The turret turns on a palletizing robot's waist and carries its arm drives; 200 a year. Datum: waist axis and the waist reducer's flange face. Below, that reducer enters with a 270 mm case and twelve M10 screws on a 290 mm circle. A 230 mm gear turns in grease above it, driven by a motor (130 mm pilot) 141.25 mm off-axis, 128 mm up. The shoulder axis lies 232 mm forward, 350 mm up. Two opposed reducers, 239 mm cases, seat there 155 mm either side of the middle, each with twelve M12 screws on a 258 mm circle; the near one must float until it has centred on the arm. Each gives 3.9 kN m at peak, and the stops of the lower arm and of the crank, which the near reducer turns, take 28 kN each, 138 mm from the shoulder axis. A levelling link pivots 203 mm behind and 108 mm above the shoulder, 188 mm to the near side. Over the gear sit its 110 mm bearing and a 90 mm seal on the 70 mm cable tube. The waist's stop pin, with a 25 mm spigot and an M12 screw, stands on the skirt 174 mm behind the axis and 27 mm up, and takes up to 40 kN sideways.

Grey iron suits a piece whose weight stays near the waist: it is stiff, damps well and casts with the gear chamber cored in. At this volume a sand pattern pays, and a weldment would need the same boring afterwards.

A skirt of 178 mm radius holds the waist reducer. On it lies a 25 mm table with two 19 mm cheeks. Each cheek ends in a ring 70 mm deep, because that is where the torque enters: twelve M12 at 50 kN hold 12 × 50 × 0.15 × 0.129 = 11.6 kN m by friction, against 3.9. The far ring is bored to the reducer's pilot, the near one 0.4 mm wider so that its reducer can float.

A beam between the rings, standing on the front wall, backs the arm's stop pads, so their force doesn't bend a single cheek. The crank's rear pad sits on it too; its front pad sits on a lug of the near ring, and loads that cheek alone. The near cheek runs on up to a boss for the link's pin. Draft is 1.2° on cheeks, rings and the link's boss; skirt, table, front wall and beam are drawn straight, so the pattern and core boxes must add draft where these walls lie along the draw.

CAD program (CadQuery, mm):

```python
"""Turret. The origin lies on the waist axis at the floor, x forward, z up, the near side toward -y; the waist reducer's flange face is at z = 177."""

import math
import cadquery as cq


def polar(radius, angle, about=(0, 0)):
    return (about[0] + radius * math.cos(math.radians(angle)), about[1] + radius * math.sin(math.radians(angle)))


def circle_of(across, count, start=0, about=(0, 0)):
    return [polar(across / 2, start + 360 * k / count, about) for k in range(count)]


SHOULDER = (232, 527)  # forward of the waist axis, above the floor
REAR_LEVER = polar(230, 152)  # on turret and elbow plate
LUG = (SHOULDER[0] + REAR_LEVER[0], SHOULDER[1] + REAR_LEVER[1])
DRAFT, BLEND = 1.2, 2.5
STOCK = 3  # on the machined faces of castings
LEAD_IN = 0.8
PLAY = 0.02  # on the bore in which the gear's upper bearing slides
PITCH = {3: 0.5, 4: 0.7, 5: 0.8, 6: 1, 8: 1.25, 10: 1.5, 12: 1.75, 16: 2}
TAP_DRILL = {3: 2.5, 4: 3.3, 5: 4.2, 6: 5, 8: 6.8, 10: 8.5, 12: 10.2, 16: 14}
DRILL_POINT, TWIST_DRILL_POINT = 140, 118
ZERO_PIN, NOTCH_L = 8, 10  # each axis is mastered with a gauge pin, which lies in a notch or hole of both its links
SLIM = dict(bolt=8, spigot=12)
LINK_FOOT = 44
LUG_FACE = 188
BIG = dict(frame=150, pilot=130, pilot_l=5, circle=180)
WAIST_GEAR = dict(case=270, case_to=84, flange_to=72, circle=290, count=12)
ARM_GEAR = dict(case=239, flange=280, flange_from=55, circle=258, count=12)
WAIST_FACE = 105
ZERO_WAY, ZERO_R = 270, 177  # the notch across the waist's seam
SKIRT, CHAMBER, CHAMBER_TOP = 178, 130, 244
SKIRT_LOW = WAIST_FACE + WAIST_GEAR["flange_to"]
TABLE_X, TABLE_HALF, TABLE_LOW, TABLE_TOP = (-160, 247), 188, 243, 268
CHEEK_IN, CHEEK_OUT = 166, 185
RING, RING_IN, RING_OUT = 152, 118, TABLE_HALF
OUTPUT = 100  # the shoulder reducers' output faces, from the middle plane
RECESS = ARM_GEAR["flange"] + 2
CHEEK_FRONT = [(234, 258, 6), (326, 288, -82), (*SHOULDER, RING - 3)]
NEAR_CHEEK = [(-57, 258, 6), *CHEEK_FRONT, (90, 910, -242), (*LUG, 34), (50, 495, 100)]
FAR_CHEEK = [(-4, 258, 6), *CHEEK_FRONT, (75, 400, 68)]
CHEEK_WINDOW = [(28, 326, 14), (168, 326, 22), (178, 374, 16), (130, 404, 30), (48, 382, 24)]
CHEEK_HOLES = [(85, 288), (192, 288), (192, 346)]  # M8; the first two hold the lead plate
TABLE_HOLE = (-136, (TABLE_LOW + TABLE_TOP) / 2)  # M10, in the table's near edge
PAD_CLIP = (-90, 292)  # the screw of the clip for the waist motor's lead, in the far side of its pad
ZERO_HOLE = 175  # behind the shoulder's axis, in cheek and crank: in line when the forearm is level
FRONT_WALL = [(221, 260), (236, 260), (238, 320, 60), (298, 385, 4), (283, 391, 4), (223, 325, 70)]
LUG_R, LUG_T = 38, 38
MODULE = 2.5
WHEEL_TEETH = 90
PINION_TEETH = 23
WAIST_MOTOR_ANGLE = 136
WAIST_MOTOR = polar(MODULE * (WHEEL_TEETH + PINION_TEETH) / 2, WAIST_MOTOR_ANGLE)
WAIST_MOTOR_Z, MOTOR_PAD_LOW, PINION_ROOM, PINION_FLOOR = 305, 280, 34, 206
MOTOR_THREAD, MOTOR_RECESS = 15, BIG["pilot_l"] + 2  # an O-ring lies under the pilot
GEAR_BEARING = (85, 110, 13)  # 6817, with C3 clearance, as both rings of the lower one are pressed
WAVE_WASHER = (100, 109.4, 0.8, 3, 4)  # bore, outside, sheet, working height and waves; it takes up the stack over the upper bearing, whose outer ring slides
TUBE_SEAL, SEAL_TOP, CENTRE_HOLE, CENTRE_BOSS, CENTRE_TOP = (70, 90, 10), 271, 80, 60, 276
WAIST_BUMPER = (-174, 204)
BUMPER_FLAT = 232
STOP_SPIGOT = (25, 14)
STOP_COLLAR = (52, 10)
STOP_PIN_THREAD = 43
STOP_RIB, STOP_RIB_R, STOP_RIB_LOW = (24, 32), 120, 193  # inside the skirt, round the thread's end
ARM_RANGE, CRANK_RANGE, OVERRUN = (0, 130), (65, 195), 1.5  # from the forward horizontal; the stops lie OVERRUN beyond, unless they name their own


class Stop:
    def __init__(self, link_angle, turn, tooth, depths, overrun=OVERRUN):
        self.link_angle, self.turn, self.tooth, self.depths, self.overrun = link_angle, turn, tooth, depths, overrun


ARM_STOPS = [Stop(ARM_RANGE[0], -1, -71, (-8, 38), 0.5), Stop(ARM_RANGE[1], 1, 112, (-8, 38))]
CRANK_STOPS = [Stop(CRANK_RANGE[0], -1, -47, (91,)), Stop(CRANK_RANGE[1], 1, 47, (91,))]
STOP_R = 138
STOP_PAD = (40, 44)
STOP_PAD_T = 25
ARM_TOOTH_Z = (-30, 0, 60)
STOP_INSIDE, STOP_LUG, BEAM_FOOT, BEAM_FLOOR = 122, [(110, 0), (159, 0, 2), (159, 12, 6), (112, 72), (80, 44)], (243, 343), 366
CASE_START = 25  # the first case screw in each ring, seen from outside
GREASE_PORT, GREASE_FACE, GREASE_SPOT = (0, 222), 174, 16
BRACKET_HOLES = [(44, 434), (72, 434)]
EARTH_WAY, EARTH_CLIP, EARTH_LUG, CLIP_SCREW = 250, 112, 156, 11  # on the table: the wire's angle and two radii
ONWARD_EARTH, ONWARD_CLIP = (136, 52), (98, 52 - CLIP_SCREW)  # screws of the lug and the clip of the forearm's earth wire
CASE_BORES = {1: ARM_GEAR["case"] + 0.4, -1: ARM_GEAR["case"]}  # near and far ring
HUB = 113


def outline(*corners):
    """A sketch through corners (x, y) or (x, y, radius)."""
    sketch = cq.Sketch().face(cq.Wire.makePolygon([cq.Vector(c[0], c[1], 0) for c in corners], close=True))
    for x, y, radius in (c for c in corners if len(c) > 2):
        sketch = sketch.vertices(cq.selectors.NearestToPointSelector((x, y, 0))).fillet(radius).reset()
    return sketch


def belt(circles):
    """A closed line that runs anticlockwise round circles (x, y, radius) and along their tangents."""
    pairs = list(zip(circles, circles[1:] + circles[:1]))
    ways = [math.degrees(math.atan2(b[1] - a[1], b[0] - a[0]) + math.asin((a[2] - b[2]) / math.dist(a[:2], b[:2]))) - 90 for a, b in pairs]
    line = cq.Workplane("XY").moveTo(*polar(circles[0][2], ways[-1], circles[0]))
    for k, (a, b) in enumerate(pairs):
        sweep = (ways[k] - ways[k - 1]) % 360 - 360 * (a[2] < 0)
        line = line.threePointArc(polar(a[2], ways[k - 1] + sweep / 2, a), polar(a[2], ways[k], a))
        line = line.lineTo(*polar(b[2], ways[k], b))
    return line.close()


def turned(*corners):
    """The solid that corners (r, z) or (r, z, radius) sweep about z."""
    return cq.Workplane("XZ").placeSketch(outline(*corners)).revolve(360, (0, 0, 0), (0, 1, 0))


def rod(d, low, high, at=(0, 0)):
    return cq.Workplane("XY", origin=(*at, low)).circle(d / 2).extrude(high - low)


def prism(sketch, low, high):
    return cq.Workplane("XY", origin=(0, 0, low)).placeSketch(sketch).extrude(high - low)


def boss(at, radius, low, mid, high, edge=0):
    """A round cast boss with draft to both sides of its parting."""
    slope, rounded = math.tan(math.radians(DRAFT)), (edge,) if edge else ()
    return turned((0, low), (radius - slope * (mid - low), low, *rounded), (radius, mid), (radius - slope * (high - mid), high, *rounded), (0, high)).translate((*at, 0))


def spun(corners):
    return turned((0, corners[0][1]), *corners, (0, corners[-1][1]))


def blind(d, depth, floor):
    """Corners of a flat-floored bore that opens at the height depth + floor."""
    return [(d / 2, floor), (d / 2, floor + depth - LEAD_IN), (d / 2 + LEAD_IN, floor + depth)]


def drill_depth(m, depth):
    return depth + math.ceil(2 * PITCH[m])


def drilled(d, depth, tip=DRILL_POINT):
    return turned((0, 0), (d / 2, 0), (d / 2, -depth), (0, -depth - d / 2 / math.tan(math.radians(tip / 2))))


def tapped(m, depth):
    """A blind tapped hole down from z = 0."""
    return drilled(TAP_DRILL[m], drill_depth(m, depth)).union(rod(m, -depth, 0))


def zero_notch(radius, way, low):
    """In a rim, for the gauge pin, whose axis lies at this radius."""
    mouth = cq.Workplane("XY", origin=(radius + ZERO_PIN / 2, 0, low)).rect(ZERO_PIN, ZERO_PIN).extrude(NOTCH_L)
    return rod(ZERO_PIN, low, low + NOTCH_L, (radius, 0)).union(mouth).rotate((0, 0, 0), (0, 0, 1), way)


def pattern(tool, points, z=0):
    return cq.Workplane("XY").newObject([tool.val().moved(cq.Location((x, y, z))) for x, y in points])


def blend(casting, shapes, radius=BLEND, only=lambda edge: True):
    """Adds bosses, pads or walls to a casting, with a fillet where they meet it."""
    own_edges = cq.Compound.makeCompound(casting.edges().vals() + shapes.edges().vals())

    def is_seam(edge):
        return only(edge) and own_edges.distance(cq.Vertex.makeVertex(*edge.positionAt(0.4).toTuple())) > 0.01

    return casting.union(shapes).edges().filter(is_seam).fillet(radius)


def flipped(shapes):
    return shapes.rotate((0, 0, 0), (1, 0, 0), 180)


def near(shapes):
    """Lays x, y into the plane of the arm, z toward the near side."""
    return shapes.rotate((0, 0, 0), (1, 0, 0), 90)


def pin_seat(p, through):
    """The bore for a hollow pin's spigot and the hole for its screw, down from the face."""
    return spun(blind(LINK_FOOT, p["spigot"], -p["spigot"])).union(rod(p["bolt"], -through, -p["spigot"]))


CASE_SEAT, CASE_THREAD, PAD_THREAD = OUTPUT + ARM_GEAR["flange_from"], 25, 10
WAIST_SEAT = WAIST_FACE + WAIST_GEAR["case_to"] + 2
WAIST_SCREWS = circle_of(WAIST_GEAR["circle"], WAIST_GEAR["count"], 15)
WAVE_SEAT = CHAMBER_TOP + GEAR_BEARING[2] + WAVE_WASHER[3]
EARTH_SCREWS = [polar(EARTH_LUG, EARTH_WAY), polar(CLIP_SCREW, EARTH_WAY + 90, polar(EARTH_CLIP, EARTH_WAY)), ONWARD_EARTH, ONWARD_CLIP]


def ring_holes(side):
    """The case screws of the near (1) or far (-1) ring, in the plane of the arm."""
    return circle_of(ARM_GEAR["circle"], ARM_GEAR["count"], side * CASE_START, SHOULDER)


def stop_frame(s):
    """In the plane of the arm, on the shoulder's axis: x along the tooth's face as it strikes."""
    return cq.Location((*SHOULDER, 0), (0, 0, 1), s.link_angle + s.turn * s.overrun + s.tooth)


def on_seat(s, along, behind=0):
    return (stop_frame(s) * cq.Location((along, s.turn * (STOP_PAD_T + behind), 0))).toTuple()[0][:2]


PAD_PLACES = [stop_frame(s) * cq.Location((STOP_R, s.turn * STOP_PAD_T, depth), (1, 0, 0), 90 * s.turn) for s in ARM_STOPS + CRANK_STOPS for depth in s.depths]
LUG_EDGE = CRANK_STOPS[0].depths[0] - STOP_PAD[1] / 2


def stop_seats():
    """The beam between the rings, which stands on the front wall, and the lug of the near ring."""
    (front, rear), outer, end = ARM_STOPS, STOP_R + STOP_PAD[0] / 2, RING_IN + 5
    inside = rod(2 * STOP_INSIDE, -end - 1, end + 1, SHOULDER)
    section = outline(on_seat(rear, HUB), (*on_seat(rear, outer + 3), 3), BEAM_FOOT, on_seat(front, outer + 10), on_seat(front, HUB))
    lug = outline(*[(*on_seat(CRANK_STOPS[0], x, y), *radius) for x, y, *radius in STOP_LUG])
    return near(prism(section, -end, end).cut(inside).add(prism(lug, LUG_EDGE, end).cut(inside)))


def tooth_way():
    """The gap in the front wall's top, through which the arm's tooth reaches its pads."""
    (x0, z0), (x1, z1) = (on_seat(ARM_STOPS[0], along) for along in (HUB, STOP_INSIDE + 6))
    foot = x0 + (x1 - x0) * (BEAM_FLOOR - z0) / (z1 - z0)
    return near(prism(outline((x1, z1), (foot, BEAM_FLOOR, 2), (foot + 60, BEAM_FLOOR), (foot + 60, z1)), ARM_TOOTH_Z[0] - 4, ARM_TOOTH_Z[2] + 4))


def gear_chamber():
    """The waist's grease chamber as it is cored."""
    room = turned((0, SKIRT_LOW), (CHAMBER + 1, SKIRT_LOW), (CHAMBER, CHAMBER_TOP, 6), (CENTRE_HOLE / 2, CHAMBER_TOP), (CENTRE_HOLE / 2, CENTRE_TOP + 1), (0, CENTRE_TOP + 1))
    pinion_room = turned((0, PINION_FLOOR), (PINION_ROOM, PINION_FLOOR, 4), (PINION_ROOM, WAIST_MOTOR_Z), (0, WAIST_MOTOR_Z))
    rib = (
        cq.Workplane("XY", origin=(-STOP_RIB_R - STOP_RIB[0] / 2, 0, STOP_RIB_LOW))
        .rect(*STOP_RIB)
        .extrude(CHAMBER_TOP - STOP_RIB_LOW)
        .edges("|Z")
        .fillet(6)
    )
    return room.union(pinion_room.translate((*WAIST_MOTOR, 0))).cut(rib)


def cheek(circles):
    """A cheek of the turret with its ring, outer face up."""
    slope = math.tan(math.radians(DRAFT))
    cored, recess, floor = ARM_GEAR["case"] / 2 - STOCK, RECESS / 2 - STOCK, CASE_SEAT + STOCK
    part = (
        belt(circles)
        .extrude(CHEEK_OUT - CHEEK_IN, taper=DRAFT)
        .faces(">Z")
        .edges()
        .fillet(5)
        .translate((0, 0, CHEEK_IN))
    )
    part = blend(part, boss(SHOULDER, RING, RING_IN, CHEEK_IN + 1, RING_OUT, 3), 4, lambda edge: edge.Center().z < CHEEK_IN + 0.1)
    bore = turned((0, RING_IN), (cored - 1, RING_IN), (cored, floor), (recess, floor), (recess + 40 * slope, RING_OUT), (0, RING_OUT))
    window = (
        cq.Workplane("XY")
        .placeSketch(outline(*CHEEK_WINDOW))
        .extrude(CHEEK_OUT - CHEEK_IN + 2, taper=DRAFT)
        .mirror("XY")
        .translate((0, 0, CHEEK_OUT + 1))
    )
    return part.cut(bore.translate((*SHOULDER, 0))).cut(window)


def turret_casting():
    x0, x1 = TABLE_X
    turret = (
        cq.Workplane("XY", origin=((x0 + x1) / 2, 0, TABLE_LOW))
        .rect(x1 - x0, 2 * TABLE_HALF)
        .extrude(TABLE_TOP - TABLE_LOW)
        .edges("|Z")
        .fillet(10)
        .faces("|Z")
        .edges()
        .fillet(2)
    )
    turret = blend(turret, rod(2 * SKIRT, SKIRT_LOW, TABLE_LOW + 6), 4)
    pinion_case = turned((0, PINION_FLOOR - 9), (PINION_ROOM + 8, PINION_FLOOR - 9, 10), (PINION_ROOM + 8, TABLE_LOW + 3), (0, TABLE_LOW + 3))
    turret = turret.union(pinion_case.translate((*WAIST_MOTOR, 0)))
    turret = blend(turret, turned((0, TABLE_TOP - 1), (CENTRE_BOSS + 8, TABLE_TOP - 1), (CENTRE_BOSS, CENTRE_TOP, 4), (0, CENTRE_TOP)), 4)
    pad_sections = [
        cq.Sketch().rect(side, side).vertices().fillet(8).reset().moved(cq.Location((0, 0, z)))
        for side, z in ((106, TABLE_TOP - 4), (BIG["frame"], MOTOR_PAD_LOW), (BIG["frame"], WAIST_MOTOR_Z))
    ]
    turret = turret.union(cq.Workplane("XY", origin=(*WAIST_MOTOR, 0)).placeSketch(*pad_sections).loft(ruled=True))
    walls = cheek(NEAR_CHEEK).add(cheek(FAR_CHEEK).mirror("XY")).add(prism(outline(*FRONT_WALL), -CHEEK_IN - 1, CHEEK_IN + 1))
    turret = blend(turret, near(walls), 4, lambda edge: abs(edge.Center().y) < CHEEK_IN + 0.1 and abs(edge.Center().z - TABLE_TOP) < 0.1)
    turret = blend(turret, near(boss(LUG, LUG_R, LUG_FACE - LUG_T, CHEEK_IN + 2, LUG_FACE)))
    return turret.union(stop_seats()).cut(tooth_way()).cut(gear_chamber())


turret = (
    turret_casting()
    .cut(flipped(spun(blind(WAIST_GEAR["case"], WAIST_SEAT - SKIRT_LOW, -WAIST_SEAT))))
    .cut(flipped(spun(blind(GEAR_BEARING[1] + PLAY, WAVE_SEAT - CHAMBER_TOP, -WAVE_SEAT))))
    .cut(flipped(spun(blind(TUBE_SEAL[1], SEAL_TOP - WAVE_SEAT, -SEAL_TOP))))
    .cut(zero_notch(ZERO_R, ZERO_WAY, SKIRT_LOW))
    .cut(pattern(flipped(tapped(10, 21)), WAIST_SCREWS, SKIRT_LOW))
    .cut(pattern(spun(blind(BIG["pilot"], MOTOR_RECESS, WAIST_MOTOR_Z - MOTOR_RECESS)), [WAIST_MOTOR]))
    .cut(pattern(tapped(10, MOTOR_THREAD), circle_of(BIG["circle"], 4, 45, WAIST_MOTOR), WAIST_MOTOR_Z))
)

for side in (1, -1):
    case_bore = spun(blind(CASE_BORES[side], CASE_SEAT - RING_IN, RING_IN)).union(rod(RECESS, CASE_SEAT, RING_OUT))
    case_thread = tapped(12, CASE_THREAD)
    if side < 0:
        case_bore, case_thread = flipped(case_bore), flipped(case_thread)
    turret = (
        turret.cut(near(pattern(case_bore, [SHOULDER])))
        .cut(near(pattern(case_thread, ring_holes(side), side * CASE_SEAT)))
        .cut(near(pattern(rod(8, *sorted((side * CHEEK_IN, side * CHEEK_OUT))), CHEEK_HOLES)))
    )

bumper_flat = cq.Workplane("XY", origin=(-SKIRT - 1, 0, SKIRT_LOW)).box(
    WAIST_BUMPER[0] + SKIRT + 1, 2 * STOP_COLLAR[0], BUMPER_FLAT - SKIRT_LOW, centered=(False, True, False)
)
stop_pin_seat = drilled(STOP_SPIGOT[0], STOP_SPIGOT[1] + 1, TWIST_DRILL_POINT).union(tapped(12, STOP_PIN_THREAD))
pad_thread = tapped(6, PAD_THREAD).val()
grease_port = rod(TAP_DRILL[6], CHAMBER - GREASE_FACE - 4, 0).union(rod(6, -10, 0)).union(rod(GREASE_SPOT, 0, 6))

turret = (
    turret.cut(near(pattern(pin_seat(SLIM, LUG_T), [LUG], LUG_FACE)))
    .cut(near(pattern(rod(8, -CHEEK_OUT, -CHEEK_IN), BRACKET_HOLES)))
    .cut(near(pattern(tapped(10, 18), [TABLE_HOLE], TABLE_HALF)))
    .cut(near(pattern(rod(ZERO_PIN, CHEEK_IN, CHEEK_OUT), [polar(ZERO_HOLE, 180, SHOULDER)])))
    .cut(bumper_flat)
    .cut(stop_pin_seat.rotate((0, 0, 0), (0, 1, 0), -90).translate((WAIST_BUMPER[0], 0, WAIST_BUMPER[1])))
    .cut(near(cq.Workplane("XY").newObject([pad_thread.moved(place) for place in PAD_PLACES])))
    .cut(pattern(tapped(5, 10), EARTH_SCREWS, TABLE_TOP))
    .cut(tapped(5, 10).rotate((0, 0, 0), (1, 0, 0), -90).translate((PAD_CLIP[0], WAIST_MOTOR[1] + BIG["frame"] / 2, PAD_CLIP[1])))
    .cut(near(pattern(flipped(grease_port), [GREASE_PORT], -GREASE_FACE)))
)

result = turret
```
